A prosthetic thumb swings sideways on a shaft driven by a hardened steel worm, and this wheel must turn the shaft 1:18 yet slip before a knock does damage. From the face of the shaft's bearing bush, the worm's axis lies 2.7 mm along and 8.9 mm to the side. The worm is right-handed and has one start, module 0.6, a pressure angle of 20° and a 7 mm pitch diameter. The shaft carries a cone that would be 5.8 mm across at the bush's face and narrows away from it by 10° per side, to end 4.9 mm along. Disc springs 8 mm across push the wheel up the cone with about 550 N, so that it slips at 1 N m. The cavity is 12.6 mm in diameter. It runs greased, at 15 rpm. Thirty are made a year.

One start and 1:18 give 18 teeth of module 0.6, 12.0 mm over their tips. They are cut at the worm's lead angle, atan(0.6/7) = 4.9°.

The bore is the slipping surface. It tapers from 5.7 to 4.0 mm to match the cone, and still leaves 1.8 mm under the teeth at its wide end. With 550 N behind it, a friction of 0.13 gives the 1 N m. The wheel starts 0.3 mm from the bush, so the springs seat it on the cone and not on the bush. It ends 0.2 mm beyond the cone, so they press on the wheel and not on the shaft.

At the slip the teeth carry 1000 / 5.4 = 185 N. Spread over 1.6 teeth, 4.8 mm wide, that is about 130 MPa at the root, which phosphor bronze bears. Bronze also runs well on hardened steel.

The blank and taper are turned in one chucking, then the teeth are hobbed straight through. Without a throat they touch narrowly at first and bed in.

The model, in build123d:

```python
"""Worm wheel.

The shaft's axis is Z. The bush's face lies at Z = -7.8, and the wheel stands off it towards -Z.
"""

import math
from build123d import *

PZ = (0, 0, 1)


def polar(radius, angle):
    return radius * math.cos(math.radians(angle)), radius * math.sin(math.radians(angle))


BEARINGS = {"MR84": (4, 8, 2), "MR83": (3, 8, 2.5)}
SHAFT_D, SEAT_D, BEARING_W = BEARINGS["MR84"]
BACKLASH = 0.04
WORM_MODULE = 0.6
WHEEL_TEETH = 18
WHEEL_W = 4.8
WORM_PITCH_D = 7
WORM_Y = -10.5
CONE_D = 5.8
CONE_SLOPE = 10
LEAD_ANGLE = math.degrees(math.atan(WORM_MODULE / WORM_PITCH_D))
BRACKET_GAP = 5.8


def point(place, *xyz):
    return (place * Pos(*xyz)).position


def direction(place, way):
    return point(place, *way) - place.position


def outline(corners, plane=Plane.XY):
    """A face through corners (u, v) or (u, v, radius)."""
    ends, edges = [], []
    for before, corner, after in zip([corners[-1], *corners], corners, [*corners[1:], corners[0]]):
        at, radius = Vector(corner[:2]), corner[2] if len(corner) > 2 else 0
        back, on = (Vector(before[:2]) - at).normalized(), (Vector(after[:2]) - at).normalized()
        half = math.radians(back.get_angle(on)) / 2
        leg = radius / math.tan(half)
        ends.append((at + back * leg, at + (back + on).normalized() * (radius / math.sin(half) - radius) if radius else None, at + on * leg))
    for (start, middle, end), following in zip(ends, [*ends[1:], ends[0]]):
        if middle is not None:
            edges.append(Edge.make_three_point_arc(start, middle, end))
        edges.append(Edge.make_line(end, following[0]))
    return plane.location * Face(Wire(edges))


def turned(profile, place=Location(), mode=Mode.ADD):
    """Revolves (diameter, z) or (diameter, z, radius) about the place's Z."""
    face = place * outline([(d / 2, *rest) for d, *rest in profile], Plane.XZ)
    return revolve(face, Axis(place.position, direction(place, PZ)), mode=mode)


def gear_face(teeth, normal, helix=0):
    """Involute teeth of 20 degrees and that normal module, the first on X."""
    module = normal / math.cos(math.radians(helix))
    pitch_r, pressure = module * teeth / 2, math.radians(20)
    base_r, root_r, tip_r = pitch_r * math.cos(pressure), pitch_r - 1.25 * normal, pitch_r + normal
    involute = lambda a: math.tan(a) - a
    half = lambda r: math.degrees((math.pi * module / 2 - BACKLASH) / (2 * pitch_r) + involute(pressure) - involute(math.acos(base_r / r)))
    radii, edges = [base_r, pitch_r, tip_r], []
    for k in range(teeth):
        at, step = 360 * k / teeth, 360 / teeth
        rise, fall = [polar(r, at - half(r)) for r in radii], [polar(r, at + half(r)) for r in radii[::-1]]
        gap = [polar(root_r, at + half(base_r)), polar(root_r, at + step - half(base_r))]
        edges += [Edge.make_three_point_arc(*rise), Edge.make_line(rise[-1], fall[0]), Edge.make_three_point_arc(*fall), Edge.make_line(fall[-1], gap[0]),
                  Edge.make_line(*gap), Edge.make_line(gap[1], polar(base_r, at + step - half(base_r)))]
    return Face(Wire(edges))


WHEEL_FACE, WHEEL_ROOM_Y = WORM_Y + WHEEL_W / 2, -BRACKET_GAP - BEARING_W
WHEEL_BACK = WHEEL_FACE - WHEEL_W


def cone(y):
    """Diameter and place on the wheel's seat."""
    return CONE_D - 2 * (WHEEL_ROOM_Y - y) * math.tan(math.radians(CONE_SLOPE)), y


# It is hobbed straight through at the worm's lead angle, without a throat, and beds in on the hardened worm
twist = math.degrees(WHEEL_W * math.sin(math.radians(LEAD_ANGLE)) / (WORM_MODULE * WHEEL_TEETH / 2))
start = (0, 0, WHEEL_BACK)
with BuildPart() as wheel:
    add(Solid.extrude_linear_with_rotation(Pos(start) * Rot(0, 0, -twist / 2) * gear_face(WHEEL_TEETH, WORM_MODULE, LEAD_ANGLE), start, (0, 0, WHEEL_W), twist))
    turned([(0, WHEEL_BACK), cone(WHEEL_BACK), cone(WHEEL_FACE), (0, WHEEL_FACE)], mode=Mode.SUBTRACT)

result = wheel.part
```
